- Guides a flat cable, 6.4 × 0.7 mm, standing on edge, from a fixed arm to a carriage that travels 258 mm. The cable may bend to 11 mm radius where it rolls and to 1.5 mm where it lies still, and must be held at its fixed end.
- Datum: the arm's outer face and its flange's top; u outward, d forward from the cable's clamp on the parked carriage.
- Flange: u -12.3 to 0, d -11 to 292, with 2.6 mm holes at u -7.8, d 28, 158 and 263.
- The carriage's hanger passes at u 17.5 to 19.5; the cable lies on its outer side.
- A cover's roof is 8.5 mm above the flange.
- A drive belt runs 1.3 mm below the flange's top, u 4 to 10. Its wheel, which stands higher than the flange, begins at d 291.5.
- Electrical enclosure, dry; 1,500 a year.

The cable rolls: one run lies still, the other moves with the carriage, and the loop follows at half speed. I put a wall at u -2.7 for the still run. The moving run lies 22 mm further out, which gives the 11 mm radius.

A floor 1.5 mm thick reaches out to u 16, 1.5 mm short of the hanger, and keeps the cable off the belt. Between floor and roof, 7 mm remain for a 6.4 mm cable, so the still run can't climb off the pegs or over the wall. The roof wouldn't stop it toppling, for the cable is only 6.44 mm across its corners; the pegs at one end and the loop's bend at the other, at most 136 mm apart, keep it on edge. The moving run lies beyond the floor's edge and hangs between the loop and its clamp. The tray ends at d 288, before the belt's wheel. The loop gets to about d 281.

Three pegs of 3 mm, 6 mm apart, stand in front of the wall near mid-travel. The cable is woven round them and holds by friction, with no clamp to fit. The screw bosses stand behind the wall, out of the cable's way.

Floor, wall, pegs and bosses all rise one way, so a simple two-part mould makes them together, in flame-retardant ABS because it carries wiring.

The model, in OpenSCAD:

```openscad
// Ribbon tray, drawn where it stands in the product: x = -107.5 - u, y = 98 - d, and the flange's top is at z = 407.

$fn = 96;
eps = 0.01;

DRAFT = 0.6;
PILOT = 1.75;  // holes for thread-forming screws
ARM_Z = [376, 407];
TRAY_WALL = 1.5;
// a ribbon's fixed end is woven round three pegs that stand off its tray's wall
WEAVE_D = 3;
WEAVE_PITCH = 6;
WEAVE_OFF = 2.6;
RIBBON_TRAY_X = [-123.5, -104.8];
RIBBON_TRAY_Y = [-190, 88];
RIBBON_TOP = 414.3;
Y_WEAVE = -30;
RIBBON_SCREWS = [for (y = [-165, -60, 70]) [-99.7, y]];

RIBBON_FLOOR = ARM_Z[1] + TRAY_WALL;

edge = RIBBON_TRAY_X[0];
wall = RIBBON_TRAY_X[1];


module rect(u, v, r = 0) {
    translate([u[0], v[0]])
        offset(r = r) offset(delta = -r)
            square([u[1] - u[0], v[1] - v[0]]);
}

// A block that has its outline at the low end of span and narrows toward the top.
module drafted(u, v, span) {
    size = [u[1] - u[0], v[1] - v[0]];
    height = span[1] - span[0];
    inset = height * tan(DRAFT);
    translate([(u[0] + u[1]) / 2, (v[0] + v[1]) / 2, span[0]])
        linear_extrude(height, scale = [1 - 2 * inset / size[0], 1 - 2 * inset / size[1]])
            square(size, center = true);
}

// Pins, bosses or holes that narrow toward the top.
module rounds(centres, d, span) {
    height = span[1] - span[0];
    for (c = centres)
        translate([c[0], c[1], span[0]])
            cylinder(h = height, r1 = d / 2, r2 = d / 2 - height * tan(DRAFT));
}

module ribbon_tray_skin() {
    translate([0, 0, ARM_Z[1]])
        linear_extrude(TRAY_WALL) {
            rect([edge, wall + TRAY_WALL], RIBBON_TRAY_Y);
            for (s = RIBBON_SCREWS)
                rect([wall, s[0] + 3.5], [s[1] - 4.5, s[1] + 4.5], 1);
        }
    drafted([wall, wall + TRAY_WALL], RIBBON_TRAY_Y, [RIBBON_FLOOR, RIBBON_TOP]);
    rounds([for (k = [-1, 0, 1]) [wall - WEAVE_OFF, Y_WEAVE + k * WEAVE_PITCH]],
           WEAVE_D, [RIBBON_FLOOR, RIBBON_TOP]);
    rounds(RIBBON_SCREWS, 5, [RIBBON_FLOOR, RIBBON_TOP - 1]);
}

difference() {
    ribbon_tray_skin();
    rounds(RIBBON_SCREWS, PILOT + 0.05, [ARM_Z[1] - eps, RIBBON_TOP]);
}
```
